- A hot pan is held down by one sprung screw from below. This part gives that screw its thread.
- Datum: underside of the aluminium plate under the pan, 6 mm thick, with an 8 mm hole. The pan's floor closes the hole above.
- Screw: ISO 7379, 6 mm shoulder, M5 thread 9.5 mm long. Its shoulder must seat 13 mm below the datum, which sets the spring's length.
- Pull: 45 N, steady.
- A fixed post ends 19 mm below the datum and must not be touched.
- Up to 220 °C in use; before that, the plate is furnace-brazed to the pan.
- 4,000 a year.

A round part with a thread on its axis is turned from bar. Aluminium 6061 brazes to the plate, but leaves the furnace soft, so the thread is made long.

- The body is 14 mm across and 13 mm long, which puts the shoulder's seat where the spring needs it and leaves 6 mm of air above the fixed post.
- A 7.8 mm spigot enters the 8 mm hole with room for filler. It is 5 mm long in a 6 mm plate, so it stops short of the pan and the body's face seats squarely.
- The M5 thread is 12 mm deep, for 9.5 mm of screw. The hole is blind, with 2.5 mm of metal left above the drill's point, so filler cannot run in from the spigot's end.
- The shoulder bears on a narrow ring of soft metal between 5 and 6 mm diameter. The 45 N does not press on it: that pull hangs on the thread, at under 1 MPa in shear. The ring bears the force of tightening, and its 8.6 mm² yields at about 475 N (55 MPa when soft), so the screw must be tightened lightly.

The model, in CadQuery:

```python
"""Tie boss. The sprung tie pulls the pan down by it. It hangs clear of the fixed post, so heights may vary and grow.
Z points up from the shoulder's seat at Z = 0; the datum, the plate's underside, is at Z = 13"""

import cadquery as cq

BOSS_D, BOSS_L, SPIGOT_D, SPIGOT_L, SPIGOT_PLAY, TIE_THREAD, TIE_DRILL = 14, 13, 8, 5, 0.2, 12, 15.5

body = (
    cq.Workplane("XY")
    .circle(BOSS_D / 2)
    .extrude(BOSS_L)
    .faces(">Z")
    .workplane()
    .circle((SPIGOT_D - SPIGOT_PLAY) / 2)
    .extrude(SPIGOT_L)
    .edges("<Z or >Z")
    .chamfer(0.5)
)

thread = cq.Workplane("XY").circle(2.5).extrude(TIE_THREAD)
drill = cq.Workplane("XY").circle(2.1).extrude(TIE_DRILL - 1.3)

result = body.cut(thread).cut(drill)
```
